- Coloured cover over a loudspeaker at the side of a robot's head. It lets sound out and keeps fingers off the cone.
- Datum: the ear's rim.
- The ear's recess is 69.5 mm across at the depth where the cover rests.
- The cover rests at 2 mm depth on a flat ring, 62 mm inside and 69 mm outside, and is fixed to it for good.
- The loudspeaker's mounting bosses end 1.5 mm below that ring.
- Staff lift the 3.5 kg robot with a palm on each ear. At a friction of 0.4 that presses 34 / (2 × 0.4) = 43 N on each cover.
- Indoor use, wiped clean.
- 200 a year.

A palm presses here, so stiffness matters as much as open area. I make it a 2.5 mm disc, 69 mm across, which leaves 0.25 mm around it and stands 0.5 mm proud of the rim. The outer edge is rounded to 0.8 mm for the hand.

There are 127 holes of 2.6 mm: one in the middle and six rings spaced 5 mm. They open about 670 mm², 22 % of the area over the cup, and are too small for a finger. Webs of at least 2.4 mm remain.

For 43 N spread over a disc resting on its edge, 1.24 × 43 / (π × 2.5²) = 2.7 MPa. The webs are 2.4 mm out of every 5 mm, which raises it to about 5.7 MPa, far below what PA12 bears.

A solid border of 3.2 mm is left for the glue. Sintering makes all the holes in the same step as the disc, and paint gives the colour.

CAD program (build123d, mm):

```python
"""Ear grille. z = 0 is the face that rests on the ring, 2 mm below the ear's rim; +z points out of the head."""

from build123d import *

EAR_D = 69
GRILLE_T = 2.5
GRILLE_HOLE = 2.6
GRILLE_PITCH = 5
GRILLE_RINGS = 6
LOW = (Align.CENTER, Align.CENTER, Align.MIN)

with BuildPart() as grille:
    Cylinder(EAR_D / 2, GRILLE_T, align=LOW)
    fillet(grille.edges().group_by(Axis.Z)[-1], 0.8)
    with BuildSketch():
        Circle(GRILLE_HOLE / 2)
        for ring in range(1, GRILLE_RINGS + 1):
            with PolarLocations(ring * GRILLE_PITCH, 6 * ring):
                Circle(GRILLE_HOLE / 2)
    extrude(amount=GRILLE_T, mode=Mode.SUBTRACT)

result = grille.part
```
